- Carries rotor, encoder and belt pulley of a 400 W servo motor at 3,000 rpm.
- Datum: the motor's mounting face; plus is outward.
- Pulley: bore 14 mm, 5 mm key, +9 to +30, where the shaft ends. An M4 puller screws into that end.
- Seal for a 15 mm shaft: -2.2 to +2.8.
- Front bearing 15 x 11 mm: -15 to -4, held both ways along the shaft, with a 15 mm circlip outside.
- Rotor core: bore 16 mm with a 2.9 mm wide tab, -85.7 to -25.7, and a 3 mm ring at each end. It comes on from the rear.
- Rear bearing 12 x 8 mm: -107.6 to -99.6, pushed forward by a spring.
- Encoder hub: 1:10 taper, 9 mm at -112.5, 14 mm long, drawn on by an M3 screw.
- Loads: 245 N radial at +19.5, 74 N axial, 3.82 N m.
- 20,000 a year.

Two bearings, a core, a seal and an encoder must all run true to each other. So the shaft is turned from C45 bar, and its seats are all ground between the same centres. C45 also lets the seal's track be hardened.

A 19 mm collar lies between core and front bearing and is the stop for both. From there the steps fall away each way, so every part slides over smaller diameters to its seat: 16.02, 15.5 and 12.01 mm to the rear, 15.01, 14.95 and 13.99 mm to the front.

The sharpest notch under load is the 14.3 mm circlip groove, up to 23.5 mm from the belt. Bending there is 245 x 23.5 / 287 = 20 MPa, so the standard sizes leave ample margin.

A 3 mm slot, open at the rear, takes the core's tabs. The pulley's keyway is 20 mm long and 3 mm deep. The threads are M4, 15 mm deep, and M3, 8 mm deep.

The part in OpenSCAD (millimetres):

```openscad
// Shaft. Its rear end lies at z = 0 and the motor's mounting face at z = 126.5; z points outward. The Z_ heights are the motor's, 30 more.

$fn = 96;

LEAD_IN = 0.5;
COVER_L = 39.5;
REAR_T = 8.5;
HOUSING_L = 94.5;
FLANGE_T = 8;
Z_COVER = 6;
Z_REAR = Z_COVER + COVER_L;
Z_HOUSING = Z_REAR + REAR_T;
Z_FLANGE = Z_HOUSING + HOUSING_L;
Z_FACE = Z_FLANGE + FLANGE_T;
PILOT_H = 3;
SHAFT_D = 13.99;
SHAFT_OUT = 30;
KEY_W = 5;
KEY_L = 20;
KEY_DEPTH = 3;
KEY_BACK = 3;
END_THREAD = 4;
END_THREAD_L = 15;
FRONT_BEARING = [15, 35, 11, 6];
REAR_BEARING = [12, 28, 8, 4.8];
BEARING_FIT = 0.01;  // m5 journals
FRONT_SEAT_Z = 4;  // the front bearing's outward face, above the back of the motor's flange
SEAL_TRACK_D = 14.95;  // 15 h11: the bearing passes over it without scoring it
SHAFT_GROOVE_D = 14.3;
SHAFT_GROOVE_W = 1.1;
REAR_SEAT_Z = 2.3;
WAVE_H = 1.1;
Z_FRONT_BEARING = Z_FLANGE + FRONT_SEAT_Z - FRONT_BEARING[2];
Z_REAR_BEARING = Z_REAR + REAR_SEAT_Z + WAVE_H;
SHEET = 0.5;
SHEETS = 120;
STACK = SHEET * SHEETS;
STACK_AT = 16.8;  // from the housing's rear end
Z_STACK = Z_HOUSING + STACK_AT;
CORE_SEAT_D = 16.02;
TAB_SLOT_W = 3;
TAB_SLOT_FLOOR = 6.8;
BALANCE_T = 3;
COLLAR_D = 19;
NECK_D = 15.5;
TAPER_D = 9;  // the encoder's seat
TAPER_L = 14;
TAPER = 1 / 10;
HUB_THREAD = 3;
HUB_THREAD_L = 8;
Z_SHAFT = Z_COVER + 24;
SHAFT_L = Z_FACE + SHAFT_OUT - Z_SHAFT;

S_REAR_JOURNAL = TAPER_L + 1.5;
S_NECK = Z_REAR_BEARING + REAR_BEARING[2] - Z_SHAFT;
S_CORE = Z_STACK - BALANCE_T - 1 - Z_SHAFT;
S_COLLAR = Z_STACK + STACK + BALANCE_T - Z_SHAFT;
S_FRONT_JOURNAL = Z_FRONT_BEARING - Z_SHAFT;
S_GROOVE = S_FRONT_JOURNAL + FRONT_BEARING[2];
S_END = Z_FACE + PILOT_H - Z_SHAFT;
S_KEY = SHAFT_L - KEY_BACK - KEY_L / 2;
S_TAB_SLOT = [S_NECK - TAB_SLOT_W, S_COLLAR - BALANCE_T];  // centres of its ends; it is open at the rear
KEY_FLOOR = round(SHAFT_D) / 2 - KEY_DEPTH;

// Corners [radius, z] from the rear end to the front.
function shaft_corners() =
    let (
        rear = (REAR_BEARING[0] + BEARING_FIT) / 2,
        front = (FRONT_BEARING[0] + BEARING_FIT) / 2,
        core = CORE_SEAT_D / 2,
        end = SHAFT_D / 2,
        cone = TAPER_D / 2,
        tip = cone - TAPER_L * TAPER / 2,
        track = SEAL_TRACK_D / 2
    )
    [
        [tip - 0.3, 0], [tip + 0.3 * TAPER / 2, 0.3], [cone, TAPER_L], [cone, S_REAR_JOURNAL],
        [rear - LEAD_IN, S_REAR_JOURNAL], [rear, S_REAR_JOURNAL + 1], [rear, S_NECK],
        [NECK_D / 2, S_NECK], [NECK_D / 2, S_CORE - 1], [core, S_CORE], [core, S_COLLAR],
        [COLLAR_D / 2, S_COLLAR], [COLLAR_D / 2, S_FRONT_JOURNAL],
        [front, S_FRONT_JOURNAL], [front, S_GROOVE],
        [SHAFT_GROOVE_D / 2, S_GROOVE], [SHAFT_GROOVE_D / 2, S_GROOVE + SHAFT_GROOVE_W],
        [track, S_GROOVE + SHAFT_GROOVE_W],
        [track, S_END - 1], [end, S_END], [end, SHAFT_L - LEAD_IN], [end - LEAD_IN, SHAFT_L]
    ];

// Corners [radius, depth] of a countersunk blind thread with the drill's run-out and point.
function tapped_corners(d, pitch, length) =
    let (drill = (d - pitch) / 2, floor_z = length + 3 * pitch)
    [
        [d / 2 + 0.4, 0], [d / 2, 0.7], [d / 2, length],
        [drill, length], [drill, floor_z], [0, floor_z + drill / tan(59)]
    ];

function reversed(list) = [for (i = [len(list) - 1 : -1 : 0]) list[i]];

// A slot along z, cut outward in x from its floor; ends holds the centres of its ends.
module slot(ends, width, floor_x, height) {
    translate([floor_x, 0, 0])
        rotate([90, 0, 90])
            linear_extrude(height)
                hull()
                    for (z = ends)
                        translate([0, z]) circle(d = width);
}

front_hole = [for (c = tapped_corners(END_THREAD, 0.7, END_THREAD_L)) [c[0], SHAFT_L - c[1]]];
rear_hole = reversed(tapped_corners(HUB_THREAD, 0.5, HUB_THREAD_L));
key_reach = (KEY_L - KEY_W) / 2;

difference() {
    rotate_extrude()
        polygon(concat(shaft_corners(), front_hole, rear_hole));
    slot([S_KEY - key_reach, S_KEY + key_reach], KEY_W, KEY_FLOOR, KEY_W);
    slot(S_TAB_SLOT, TAB_SLOT_W, TAB_SLOT_FLOOR, TAB_SLOT_W);
}
```
